- Front plate of a sealed camera head; it clamps two lamp cups and a lens cup.
- Datum: the middle of the housing's front face, y outward from it.
- Housing: 174 x 74 mm, corner radius 6. Its twelve M2.5 threads lie at x 0 and ±41.5 with z ±33.3, at (±83.3, 0) and at (±82.5, ±32.5).
- Cups: noses 52.9 mm across at x = ±50 and 39.9 mm at x = 0, standing out to y = 4.2. Their flanges, flush with the housing, are 56 and 43 mm across.
- Gasket: 1 mm rubber, to be squeezed to 0.8 mm.
- It meets grit, water and the odd knock; IP67.
- Quantity: six a year.

The plate has to press one gasket evenly on the housing and on three flanges. With twelve screws no more than 42 mm apart along the edge, 4 mm of 6061 is stiff enough. Over the squeezed gasket its front lies at y = 4.8, so the cups' rims sit 0.6 mm below it and are guarded.

The openings are 53 and 40 mm, 0.05 mm clear of the noses all round, and overlap each flange by 1.5 mm. That narrow ring is the seal, so the openings are finished on the mill after the blank is laser cut.

Between lamp and lens openings only 3.5 mm of metal remains. It carries little but the gasket's pressure, yet it is the place to watch when the plate is handled. Countersinks keep the slotted heads flush. The plate is painted with its three openings masked, since a coat of 0.06 mm would fill the 0.05 mm gap round the noses.

The part in FreeCAD (millimetres):

```python
"""Head face. Here y = 0 is the plate's front and y runs into the head; the housing's front face lies at y = 4.8."""

import FreeCAD as App
import Part
from FreeCAD import Vector

Y = Vector(0, 1, 0)
BOTH = (1, -1)

CLEARANCE = {2: 2.4, 2.5: 2.9, 3: 3.4, 4: 4.5, 5: 5.5, 6: 6.6, 8: 9}
SLOTTED_HEAD = 1.9  # countersunk heads, as shares of the thread
LEAD_IN = 0.5
HEAD_W = 174
HEAD_H = 74
HEAD_R = 6
FACE_T = 4
LAMP_X = 50
LAMP_D = 53
LENS_D = 40
FACE_SCREWS = ([(x, s * 33.3) for x in (-41.5, 0, 41.5) for s in BOTH] + [(s * 83.3, 0) for s in BOTH]
               + [(s * 82.5, t * 32.5) for s in BOTH for t in BOTH])


def hole(shape, where, d, depth):
    return shape.cut([Part.makeCylinder(d / 2, depth, Vector(x, 0, z), Y) for x, z in where])


def cone(shape, where, d, mouth):
    return shape.cut([Part.makeCone(mouth / 2, d / 2, (mouth - d) / 2, Vector(x, 0, z), Y) for x, z in where])


def seat(shape, where, d, depth):
    """A reamed or bored hole with its lead-in."""
    shape = hole(shape, where, d, depth)
    return cone(shape, where, d, d + 2 * LEAD_IN)


def countersunk(shape, where, d, depth, head):
    shape = hole(shape, where, CLEARANCE[d], depth)
    return cone(shape, where, CLEARANCE[d], head * d)


CUPS = [(-LAMP_X, LAMP_D), (0, LENS_D), (LAMP_X, LAMP_D)]


def make_head_face():
    face = Part.makeBox(HEAD_W, FACE_T, HEAD_H, Vector(-HEAD_W / 2, 0, -HEAD_H / 2))
    corners = [e for e in face.Edges if abs(e.BoundBox.YLength - FACE_T) < 0.01]
    face = face.makeFillet(HEAD_R, corners)
    for x, d in CUPS:
        face = seat(face, [(x, 0)], d, FACE_T)
    face = countersunk(face, FACE_SCREWS, 2.5, FACE_T, SLOTTED_HEAD)
    return face.removeSplitter()


result = make_head_face()
Part.show(result)
```
